The therapist sets the lift of an arm support by turning a screw at the tail of its housing, and this is the grip for it. The screw ends in a 6 mm stub, 9 mm long, beyond a shoulder; 4 mm from that shoulder a 2 mm dowel, 20 mm long, crosses the stub. The housing ends 0.5 mm short of the shoulder's face. Turning takes about 0.3 N m at the heaviest setting, over 20 turns from end to end, and people will lean on the end stops with up to 2 N m. It is handled and wiped indoors. Yearly quantity: 200.

Twenty turns at 0.3 N m call for wings. With a span of 50 mm, two fingers need only 0.3/0.05 = 6 N each. The wings are 7 mm thick and run into a 24 mm hub through 6 mm fillets. The outer edge is rounded to 2.5 mm for the hand.

At 200 a year I sinter it in PA12, which needs no mould. The bore is 6.3 mm and the cross hole 2.3 mm, as sintered holes need some play.

The dowel passes through the hub, where 24 mm of width covers its 20 mm. At 2 N m it presses with about 150 N on each side, over 2 x 6.8 mm, or 11 MPa on average, which PA12 bears well. The bore stops at 9.5 mm of the 14 mm length, so the outer face stays closed.

The part in CadQuery (millimetres):

```python
"""Lift knob."""

from math import hypot
import cadquery as cq

PRINT_PLAY = 0.3
SCREW_D = 6
KNOB_D = 24
KNOB_L = 14
KNOB_SPAN = 50
KNOB_WING_T = 7
KNOB_STUB, KNOB_PIN_AT, KNOB_PIN_D = 9, 4, 2


def on_knob_rim(edge):
    at = edge.Center()
    return abs(hypot(at.x, at.y) - KNOB_D / 2) < 0.01


def make_lift_knob():
    # local x runs along the wings
    base = cq.Plane(origin=(0, 0, 0), xDir=(0, 1, 0), normal=(0, 0, 1))
    wings = cq.Workplane(base).slot2D(KNOB_SPAN, KNOB_WING_T).extrude(KNOB_L)
    knob = (
        cq.Workplane(base)
        .circle(KNOB_D / 2)
        .extrude(KNOB_L)
        .union(wings)
        .edges("|Z")
        .filter(on_knob_rim)
        .fillet(6)
        .faces(">Z")
        .edges()
        .fillet(2.5)
    )
    bore = cq.Workplane("XY").circle((SCREW_D + PRINT_PLAY) / 2).extrude(KNOB_STUB + 0.5)
    pin = (
        cq.Workplane("YZ", origin=(0, 0, KNOB_PIN_AT))
        .circle((KNOB_PIN_D + PRINT_PLAY) / 2)
        .extrude(KNOB_D, both=True)
    )
    return knob.cut(bore).cut(pin)


result = make_lift_knob()
```
